- A hollow motor shaft turns at up to about 3,000 rpm round the cables of a robot joint. This part guards them, and carries the slow output's rotation back to an encoder.
- All places are along the axis from the joint's output face:
  - output flange: Ø17 seat from 1.2 to 8 mm, with a shoulder at 1.2;
  - lip seal for a Ø17 shaft, 10 to 13 mm, turning with the motor shaft;
  - ball bearing 17 x 23 x 4, 101 to 105 mm, in the motor shaft;
  - encoder hub with a Ø17 bore from 106 mm, whose lip stops on this part's end;
  - circuit board at 111 mm; 1.5 mm must stay free before it.
- Between seal and bearing the motor shaft's bore is Ø18.5.
- Inside run three cores of 2.2 mm side by side and two of 1.2 mm, loose enough to twist.
- Load: friction of seal and bearing only. Grease at the front.
- Yearly need: 150.

Seal, bearing and encoder all want the same Ø17, so a plain tube without steps serves them. It is cut from stainless pipe, faced and chamfered at both ends, and ground to Ø16.98 over its whole length, since the flange's seat and the encoder hub are bored Ø17 too. Stainless steel gives the lip a smooth surface that doesn't rust, and keeps a thin wall stiff.

The bore is 15.2 mm, which leaves a wall of 0.89 mm. More wall would take room from the cables, and the load doesn't ask for it. Three cores side by side need about 7 mm, so they can wind about each other freely.

The tube runs from 1.2 to 109.5 mm and is 108.3 mm long, which leaves the 1.5 mm before the board. It is held at the flange and again by the bearing, so it can't touch the fast shaft; the gap there is (18.5 - 16.98) / 2 = 0.76 mm. Retaining compound fixes the tube in the flange, and the bearing's inner ring and the encoder hub on the tube: with 0.02 mm of play none of them grips by itself, and a tube that slips would give a false angle. The 0.3 mm chamfers at both ends lead it through the seal's lip.

The model, in build123d:

```python
"""Large cable tube."""

from functools import cache
from math import radians, sin, tan
from types import SimpleNamespace as Sizes
from build123d import *

BEARING_PLAY = 0.02
LARGE = Sizes(
    name="Large", d=118, top=136, edge=10, rim=(126, 92), disc_d=76, neck_z=66, neck_x=72, neck_d=115, blend=7, band=11,
    socket=98, radial=(4, 10, 14), wall=4, window=(28, 84, 108), post_r=50.5, post_top=88, cap_seat=110,
    # the drive
    spigot_bore=85, seal_d=104, plate=8, out_d=85, out_screws=(4, 16, 77, 16), gear_d=110, gear=(21, 39), gear_screws=(4, 12, 102, 35), gear_start=15,
    spline_d=62, wave=(10, 22), adapter=44, hub_d=46, bearing=(25, 37, 7), ring_d=28.8, front_bearing=33, seat=48, ledge=58, can_d=92, stator_d=85,
    stack_from=47, stator_end=70, gap_d=52, rotor_bore=30, rear_bearing=76, can_end=86, brake=(70, 15, 3), standoff=(40, 22), encoder=(46, 32),
    shaft_bore=18.5, tube=(17, 15.2), tube_bearing=(23, 19, 4), tube_seal=(23, 3), board_d=88, board_bore=20, plug_r=30, lead=2.2, phase=2.2, lead_hole=6.5, rated=112, peak=150)
SMALL = Sizes(
    name="Small", d=76, top=105, edge=8, rim=(95, 77), disc_d=48, neck_z=48, neck_x=52, neck_d=73.5, blend=5, band=8,
    socket=62, radial=(3, 6, 10), wall=3.5, window=(20, 56, 72), post_r=31.2, post_top=73, cap_seat=95,
    # the drive
    spigot_bore=51, seal_d=65, plate=5, out_d=50, out_screws=(3, 8, 44, 10), gear_d=70, gear=(14, 28), gear_screws=(3, 8, 64, 25), gear_start=0,
    spline_d=35, wave=(7, 15), adapter=31, hub_d=30, bearing=(17, 26, 5), ring_d=19.9, front_bearing=23, seat=34, ledge=42, can_d=56, stator_d=50,
    stack_from=36, stator_end=52, gap_d=30, rotor_bore=22, rear_bearing=57, can_end=65, brake=(37, 12, 2.5), standoff=(22.5, 20), encoder=(30, 20),
    shaft_bore=11, tube=(10, 8.2), tube_bearing=(15, 11.8, 4), tube_seal=(14, 3), board_d=53, board_bore=12, plug_r=19, lead=3, phase=1, lead_hole=4.5, rated=10, peak=28)
JOINT = {"Large": LARGE, "Small": SMALL}
TUBE_END = 1.5


def outline(points):
    """A face through (x, y) corners; a third number rounds a corner, or chamfers it if negative."""
    corners, edges = [], []
    for before, at, after in zip(points[-1:] + points[:-1], points, points[1:] + points[:1]):
        p, size = Vector(*at[:2]), at[2] if len(at) > 2 else 0
        a, b = (Vector(*before[:2]) - p).normalized(), (Vector(*after[:2]) - p).normalized()
        half_angle = radians(a.get_angle(b)) / 2
        back = size / tan(half_angle) if size > 0 else -size
        crown = p + (a + b).normalized() * (size / sin(half_angle) - size) if size > 0 else None
        corners.append((p + a * back, crown, p + b * back))
    for (start, crown, end), (following, _, _) in zip(corners, corners[1:] + corners[:1]):
        if (end - start).length > 1e-6:
            edges.append(Edge.make_line(start, end) if crown is None else Edge.make_three_point_arc(start, crown, end))
        if (following - end).length > 1e-6:
            edges.append(Edge.make_line(end, following))
    face = Face(Wire(edges))
    return face if face.normal_at().Z > 0 else -face


def half(points):
    """The half section (radius, z) of a turned piece."""
    return Plane.XZ * outline(points)


def board_z(j):
    return j.can_end + j.brake[2] + j.standoff[1]


@cache
def make_cable_tube(size):
    """Guards the cable inside the motor shaft, and turns the output encoder's ring. It is ground for the seal at its front and the bearing at its rear."""
    j = JOINT[size]
    outer, inner, end = (j.tube[0] - BEARING_PLAY) / 2, j.tube[1] / 2, board_z(j) - TUBE_END
    with BuildPart() as tube:
        revolve(half([(inner, 1.2), (outer, 1.2, -0.3), (outer, end, -0.3), (inner, end)]), Axis.Z)
    return tube.part


result = make_cable_tube('Large')
```
